Only staff with the five-sided key of IEEE C57.12.28, made for flats 9.2 mm from the axis, may release the door handle of a public outdoor switchgear cabinet. The bolt that they turn seats on the 3 mm floor of a cup with a 30 mm bore, passes this floor and 2.75 mm of handle sheet, and enters an M12 thread directly behind, in a boss of painted mild steel; five turns must free it. A padlock's shackle crosses the cup from 8 mm above its floor and must pass in front of the bolt's head. The yearly need is 360, and the bolt must still turn after years of rain and frost.

The head has five flats, 9.2 mm from the axis. No two of them are parallel, so an ordinary spanner finds no grip. Its corners are turned down to 22 mm, which leaves 4 mm all round in the 30 mm cup for the wall of the key.

The head is 8 mm high, exactly up to the shackle's path. A taller one would stand in the padlock's way.

Below the head are 14 mm of M12. The cup's floor and the handle take 5.75 mm, so 8.25 mm enter the thread behind. Five turns at 1.75 mm pitch make 8.75 mm, which frees the bolt. A 3.5 mm relief groove under the head lets the thread be cut cleanly; it ends inside the 5.75 mm, so it costs no grip.

Stainless steel 304 keeps the bolt itself free of rust. It does not protect the mild steel thread behind: paint does not last on flanks that the bolt rubs, and rain that creeps past the head will rust them until the bolt seizes. Dry, the bolt would therefore miss the need to turn after years outdoors. So its thread is packed with waterproof anti-seize paste over the whole 8.25 mm of grip when it is first fitted, and again each time the cabinet is serviced. The paste keeps the rain off the bare flanks only while it is there: if a service leaves it out, they can rust. At 360 a year the bolt is turned from bar and the flats are milled.

The model, in OpenSCAD:

```openscad
// Penta bolt. Its thread is packed with waterproof anti-seize paste, at first fitting and at each service.

$fn = 96;

PITCH = 1.75;  // M12
RELIEF = 2;
PENTA_R = 11;
PENTA_HEAD = 8;
PENTA_L = 14;
PENTA_FLAT = 9.2;  // from the axis
PENTA_EDGE = 1.5;
STUD_D = 12;
eps = 0.01;

// Revolves a profile of [diameter, z], closed along the axis.
module turned(profile) {
    rotate_extrude()
        polygon(concat(
            [[0, profile[0][1]]],
            [for (p = profile) [p[0] / 2, p[1]]],
            [[0, profile[len(profile) - 1][1]]]
        ));
}

// A threaded end, from its shoulder at z = 0 down, with a groove at its root.
module stud(d, length, pitch) {
    neck = round((d - 1.5 * pitch) * 10) / 10;
    width = RELIEF * pitch;
    turned([
        [neck, eps],
        [neck, -width],
        [d, -width],
        [d, -length + (d - neck) / 2],
        [neck, -length]
    ]);
}

module head() {
    intersection() {
        translate([0, 0, -eps])
            linear_extrude(PENTA_HEAD + 2 * eps)
                rotate(90)
                    circle(r = PENTA_FLAT / cos(180 / 5), $fn = 5);
        turned([
            [2 * PENTA_R, 0],
            [2 * PENTA_R, PENTA_HEAD - PENTA_EDGE],
            [2 * (PENTA_R - PENTA_EDGE), PENTA_HEAD]
        ]);
    }
}

union() {
    head();
    stud(STUD_D, PENTA_L, PITCH);
}
```
